Two coils stand one above the other in a magnetic steel can of 12 mm bore, and each lifts its own armature. This part sits between them and must carry the flux of both. Heights are from the top of the shim on the lower coil. The lower coil's bore is 7.7 mm. Its armature, 7.6 mm across with a 3.4 mm pocket for its spring in the top, rests at −2.2 and must lift 0.4 mm until it meets this part. A return spring, 2.7 mm inside and 3.2 outside, pushes down from it. The upper coil stands at +2.95. The upper armature, also 7.6 mm across, has its underside at +1.4 and slides through this part's upper end without sticking. Its 1.2 mm stem passes down the middle and should pick up little flux. The lower coil pulls with about 1.8 N. Two per arm, forty a year.

It must be soft magnetic and stand damp air, so I turn it from annealed 430 bar.

Below, a stub 7.65 mm across reaches 1.8 mm down, through the shim and into the lower coil, which leaves the armature its 0.4 mm. Above, a collar 2.15 mm high leads the upper coil's flux sideways into its armature. The collar's bore is 7.9 mm: a gap of 0.15 mm all round keeps the armature from sticking, and the sideways pulls largely cancel.

Stub and collar meet in a flange 0.8 mm thick. A pull of 1.8 N means about 0.35 T at the armature's 36 mm² face. Through the flange's 19 mm² that becomes 0.67 T, well below saturation.

The middle hole is 2.3 mm, so 0.55 mm of air keeps flux out of the stem, while the spring still has a rim to stand on. The outside is 11.96 mm, a close fit in the can.

The part in CadQuery (millimetres):

```python
"""Middle pole. The lower coil's pole, and the upper coil's collar."""

import cadquery as cq

CAN_BORE = 12
CAN_PLAY = 0.04
COIL_BORE = 7.7
COLLAR_BORE = 7.9
COLLAR_H = 2.15
POLE_T = 0.8
POLE_STUB = 1.8
POLE_PLAY = 0.05
STEM_HOLE = 2.3

POLE_D, STUB_POLE_D = CAN_BORE - CAN_PLAY, COIL_BORE - POLE_PLAY

result = (
    cq.Workplane("XY")
    .circle(POLE_D / 2)
    .extrude(POLE_T + COLLAR_H)
    .cut(cq.Workplane("XY", origin=(0, 0, POLE_T)).circle(COLLAR_BORE / 2).extrude(COLLAR_H))
    .union(
        cq.Workplane("XY", origin=(0, 0, -POLE_STUB))
        .circle(STUB_POLE_D / 2)
        .extrude(POLE_STUB + POLE_T / 2)
        .faces("<Z")
        .chamfer(0.1)
    )
    .cut(cq.Workplane("XY", origin=(0, 0, -POLE_STUB)).circle(STEM_HOLE / 2).extrude(POLE_STUB + POLE_T))
)
```
